Dispensing valves and syringe holders are bolted to this part, which hangs under the vertical slide of a benchtop robot. The slide's foot has two M5 threads at x ±28 and two 3 mm dowels at x ±18, 6 mm ahead of the threads' line, standing out 4 mm. Existing holders need an upright face with M5 threads 50 mm apart and M4 threads 30 and 15 mm apart, all in one row. They may rise past the head's casing, 87 mm wide, whose front stands 13 mm ahead of the foot's threads, and need at least 8 mm of room there. Tools weigh up to 5 kg, centred 50 mm ahead of the face, and are changed often, with glue about; 600 a year.

Threads in the front edge set the thickness: an M5 in a 10 mm plate keeps 2.5 mm of metal above and below. The plate is milled from 6061-T6 bar.

It measures 86 x 35 mm, just within the casing's width. The front edge stands 23 mm ahead of the foot's threads, 10 mm clear of the casing. Six threads, 10 mm deep, lie in one row at half thickness, with countersunk mouths that help screws start.

Two M5 screws come up from below, heads sunk 5.5 mm. A reamed hole and a slot, 5.5 mm deep from the top, take the dowels, so a plate that was taken off returns to its place. They start behind the ends of the tool threads and don't break into them. The tool's 49 N x 50 mm pulls on the M5 pair 5 mm above the lower edge: about 245 N each.

The model, in OpenSCAD:

```openscad
// Tool plate. The origin is the middle of the front edge, on the underside; z runs up and y back, so the line of the foot's threads is at y 23.

$fn = 96;
eps = 0.01;

PITCH = [[3, 0.5], [4, 0.7], [5, 0.8], [6, 1.0]];  // ISO coarse threads
CLEARANCE = [[3, 3.4], [4, 4.5], [5, 5.5], [6, 6.6]];
COUNTERBORE = [[3, 6.5], [4, 7.5], [5, 9.5], [6, 11]];
// ISO 2338 m6: two locate each joint between table and tool
DOWEL_L = 10;
DOWEL_IN = 6;
DOWEL_ROOM = 1.5;
DOWEL_LEAD = 0.3;
DOWEL_PLAY = 0.02;
DOWEL_SLOT = 1.5;
RAIL_SEAT = -27;
GUIDE_TOP = 16;  // of the block, above the rail's seat
CARRIAGE_Z = RAIL_SEAT + GUIDE_TOP;  // underside of every carriage
Z_FACE = 394;
Z_CARRIAGE = [80, 66, 20];
SLIDE_PITCH = [72, 56];
SLIDE_Z = CARRIAGE_Z + Z_CARRIAGE[2];
FOOT_DOWELS = [[-18, 18], [18, 18]];
TOOL_PLATE = [86, 35, 10];
TOOL_FRONT = 350;
TOOL_CORNER = 2;
TOOL_SCREW_Y = 373;
TOOL_HOLES = [[5, [-25, 25]], [4, [-15, -7.5, 7.5, 15]]];

// The hole cutters have their mouth at z 0 and go down.

module tapped(size, depth, cone) {
    pitch = lookup(size, PITCH);
    core = size - pitch;
    drilled = depth + 3 * pitch;
    rotate_extrude()
        polygon([
            [0, eps], [cone / 2, eps], [cone / 2, 0],
            [size / 2, (size - cone) / 2], [size / 2, -depth],
            [core / 2, -depth], [core / 2, -drilled], [0, -drilled]
        ]);
}

module clear(size, depth, sink) {
    translate([0, 0, -depth - eps])
        cylinder(d = lookup(size, CLEARANCE), h = depth + 2 * eps);
    // counterbore
    translate([0, 0, -sink])
        cylinder(d = lookup(size, COUNTERBORE), h = sink + eps);
}

// What goes over two dowels: a reamed hole, and a slot that points at it.
module register(at, d) {
    bore = d + DOWEL_PLAY;
    cone = d + 2 * DOWEL_LEAD;
    depth = DOWEL_L - DOWEL_IN + DOWEL_ROOM;
    way = at[1] - at[0];

    translate(at[0])
        rotate_extrude()
            polygon([
                [0, eps], [cone / 2, eps], [cone / 2, 0],
                [bore / 2, (bore - cone) / 2], [bore / 2, -depth], [0, -depth]
            ]);

    translate(at[1])
        rotate([0, 0, atan2(way[1], way[0])])
            translate([0, 0, -depth])
                linear_extrude(depth + eps)
                    hull()
                        for (x = [-DOWEL_SLOT / 2, DOWEL_SLOT / 2])
                            translate([x, 0]) circle(d = bore);
}

TOOL_SCREW_XS = [-SLIDE_PITCH[1] / 2, SLIDE_PITCH[1] / 2];
TOOL_REGISTER = [for (p = FOOT_DOWELS) [p[0], Z_FACE - SLIDE_Z - p[1] - TOOL_FRONT, TOOL_PLATE[2]]];

module tool_outline() {
    x = TOOL_PLATE[0] / 2;
    y = TOOL_PLATE[1];
    c = TOOL_CORNER;
    polygon([
        [x - c, 0], [x, c], [x, y - c], [x - c, y],
        [c - x, y], [-x, y - c], [-x, c], [c - x, 0]
    ]);
}

difference() {
    linear_extrude(TOOL_PLATE[2]) tool_outline();

    for (x = TOOL_SCREW_XS)
        translate([x, TOOL_SCREW_Y - TOOL_FRONT, 0])
            rotate([180, 0, 0]) clear(5, TOOL_PLATE[2], sink = 5.5);

    for (row = TOOL_HOLES, x = row[1])
        translate([x, 0, TOOL_PLATE[2] / 2])
            rotate([90, 0, 0]) tapped(row[0], 10, cone = row[0] + 1);

    register(TOOL_REGISTER, 3);
}
```
